A drone's propeller has two hinged blades, each on an upright pin that is pressed into the hub below. This part ties the pins' upper ends together, so that they don't bend outward.

Its requirements, measured from the rotor's axis:
- Pins: 7.95 mm shank, at 35 mm on either side. They will be cut to length to suit.
- Hub: its flat top, 35 × 39 mm, has four M4 screws on a 31 mm circle, at 45° to the line of the pins. They pass through this part.
- Each blade pulls outward with 3.7 kN at 4,500 rpm. It sits midway between hub and plate, so half of that arrives here.
- The part must be balanced about the axis.
- Outdoors, in pesticide mist. 6,000 needed a year.

The two pulls oppose each other, so the part is a flat tie in tension. Sheet is enough: 3 mm of 6061-T6, pierced and blanked in one stroke, so that holes and outline stay true to each other and to the balance.

Each pin brings 1.85 kN. On an 8 mm hole in 3 mm sheet that is 1,850 / 24 = 77 MPa of bearing pressure. Beside the hole the plate is about 24 mm wide, which leaves 16 × 3 mm of metal and 38 MPa. Beyond the hole there are 8 mm to the end.

In the middle it widens to 50 mm, round the four 4.3 mm screw holes. The overall length is 94 mm. All corners are rounded, and the outline is the same after half a turn.

The pin holes are reamed to 8 mm after blanking. Loose holes would let the hub take more than its half of the pull.

CAD program (CadQuery, mm):

```python
"""Blade plate."""

from math import cos, radians, sin
import cadquery as cq

HUB_SCREWS = [(15.5 * cos(radians(a)), 15.5 * sin(radians(a))) for a in (45, 135, 225, 315)]  # 31 mm circle
BLADE_AT = 35
PLATE_T = 3
PIVOT_D = 8
PIVOTS = [(BLADE_AT, 0), (-BLADE_AT, 0)]
PLATE_OUTLINE = [(47, 11, 10), (27, 13, 8), (16, 25, 14), (-16, 25, 14), (-27, 13, 8), (-47, 11, 10)]
PLATE_OUTLINE += [(-x, -y, r) for x, y, r in PLATE_OUTLINE]

plate = cq.Workplane("XY").polyline([p[:2] for p in PLATE_OUTLINE]).close().extrude(PLATE_T)
for x, y, r in PLATE_OUTLINE:
    corner = cq.selectors.NearestToPointSelector((x, y, PLATE_T / 2))
    plate = plate.edges("|Z").edges(corner).fillet(r)

result = (
    plate.faces(">Z")
    .workplane(origin=(0, 0, 0))
    .pushPoints(HUB_SCREWS)
    .hole(4.3)
    .faces(">Z")
    .workplane(origin=(0, 0, 0))
    .pushPoints(PIVOTS)
    .hole(PIVOT_D)
)
```
